Two leaves join an instrument's drop-down door to its hinge shaft and stop it when it lies level. Take the hinge axis as datum with the door shut, y rearward, z up.

- The shaft is fixed, 5.95 mm in diameter.
- The door's steel backing has its front face at y 5 and starts at z 7.
- The door's skin lies at y -5.5, and a wall inside it at z 22.3.
- The chassis front plate fills y 11 to 13. Its slot for the leaf is 11 mm wide, from z 5 down to z -21.
- Behind it is a fixed stop, whose flat underside lies at z 4 from y 14.5 to 35. The leaf must meet it after 90 degrees.

A hand leans on the open door with 70 N, 239 mm from the axis. If it leans on a corner, assume that one leaf takes everything. We build 1,200 leaves a year.

One lever does both jobs: its upper arm is screwed to the backing, and a tail below the shaft swings back through the slot and up against the stop. The tail's rear face is 4 mm from the axis, so it lands flat when the door is level.

The tail is 22 mm long. Its corner swings at 22.4 mm radius and passes the slot's lower edge, at 23.7 mm. The stop then sees 70 x 239 / 22 = 760 N. Beside the knuckle, the 10 x 8 mm tail carries 760 x 16 / 107 = 114 MPa. The weakest section is the arm at its lower screw hole: 70 x 228 / 95 = 168 MPa. Aluminium 6061-T6 yields at about 240 MPa, so it serves.

The profile is milled, with R4 at the knuckle's corners, and 10 mm wide to leave 0.5 mm each side in the slot. Two M3 threads cross the arm. The 6 mm bore turns on the shaft, so the leaf is hard-anodised, 25 µm thick, against wear.

The model, in CadQuery:

```python
"""Hinge leaf. Screwed to the door's backing; its tail swings up against the fixed stop behind the front plate when the door lies level."""

import cadquery as cq

STOUT = 3
DOOR_T = 16
BACKING_Y = DOOR_T - STOUT
HINGE_Y = 8
KNUCKLE = 5
SHAFT = 6
LEAF_W = 10
TAIL = 22
TAIL_HALF = 4

LEAF_BOLTS = [(z, 0) for z in (11, 18)]

back = BACKING_Y - HINGE_Y
side = [(-TAIL_HALF, -TAIL), (TAIL_HALF, -TAIL), (TAIL_HALF, -6), (back, -3), (back, 21.5), (-TAIL_HALF, 21.5),
        (-TAIL_HALF, 6), (-KNUCKLE, 2), (-KNUCKLE, -2), (-TAIL_HALF, -6)]

leaf = (
    cq.Workplane("YZ", origin=(-LEAF_W / 2, 0, 0))
    .polyline(side)
    .close()
    .extrude(LEAF_W)
    .edges("|X")
    .filter(lambda e: abs(e.Center().z) < 10)
    .fillet(4)
    .copyWorkplane(cq.Workplane("YZ", origin=(LEAF_W / 2, 0, 0)))
    .hole(SHAFT)
    .copyWorkplane(cq.Workplane("ZX", origin=(0, back, 0)))
    .pushPoints(LEAF_BOLTS)
    .hole(3)
)

result = leaf
```
